I need the short axle that carries one drive wheel of a cat robot. The other wheel has its own, mirrored, so nothing may cross the robot's middle, z=0.

Along z: an inner bearing of about 2.1 mm bore ends at 3.95. A gear, 4.1 to 11.5, is pressed on first. Then the cover goes over the free end; its bearing has a 2.1 mm bore from 11.65 to 15.6. Last, the wheel's hub is pressed on, from 15.9 to 20.0, and should stop by itself at 15.9. Both press fits must carry 25 mN·m. The bearings are plastic, greased once, and must not be scraped during assembly. A hand on the robot puts 50 N on the wheel, centred at z=17.3. Damp paws and hair get near it. 60,000 a year.

The awkward point is the order of assembly: the wheel's knurl has to pass through a plastic bearing that later runs on the same axle. So the axle is 2 mm for most of its length and steps down to 1.7 mm for the wheel. The knurl there stays under 1.95 mm and slips through the 2.1 mm bore. The step is also the hub's stop. It is a short taper, from z=15.8 to 16.1, so the hub's 1.67 mm bore needs a 0.2 mm lead-in: the bore then meets the taper's thin end at 16.1 when the hub's face is at 15.9. A square-edged bore would stop 0.2 mm short.

It is 19.5 mm long, from z=0.4 to 19.9, which leaves 0.8 mm between the two axles. Both ends have 0.3 mm chamfers to start the presses.

With the reaction in the middle of the outer bearing, 50 N × 3.7 mm = 185 N·mm bends the 2 mm part to 235 MPa. At the taper's thin end it is 50 × 1.2 = 60 N·mm, or 124 MPa. Annealed 304 could yield at the first, so I use cold-drawn stainless wire. A header points and steps it, and it is knurled under the gear and the wheel, which suits 60,000 a year far better than turning.

CAD program (CadQuery, mm):

```python
"""Axle. Its z=0 is its inner end, 0.4 mm from the robot's middle. Its two knurls, under the gear and the wheel, are drawn plain."""

import cadquery as cq

AXLE_D = 2
AXLE_END_D = 1.7
AXLE_L = 19.5
AXLE_Z = 0.4
HUB_Z = 15.9


def axle_profile():
    """The wheel's end is thinner, so that its knurl (1.95 at most) passes the cover's bearing, and the hub stops on the step."""
    r, end, step = AXLE_D / 2, AXLE_END_D / 2, HUB_Z - AXLE_Z
    return [(0, 0), (r - 0.3, 0), (r, 0.3), (r, step - 0.1), (end, step + 0.2), (end, AXLE_L - 0.3), (end - 0.3, AXLE_L), (0, AXLE_L)]


axle = cq.Workplane("XZ").polyline(axle_profile()).close().revolve(360, (0, 0, 0), (0, 1, 0))

result = axle
```
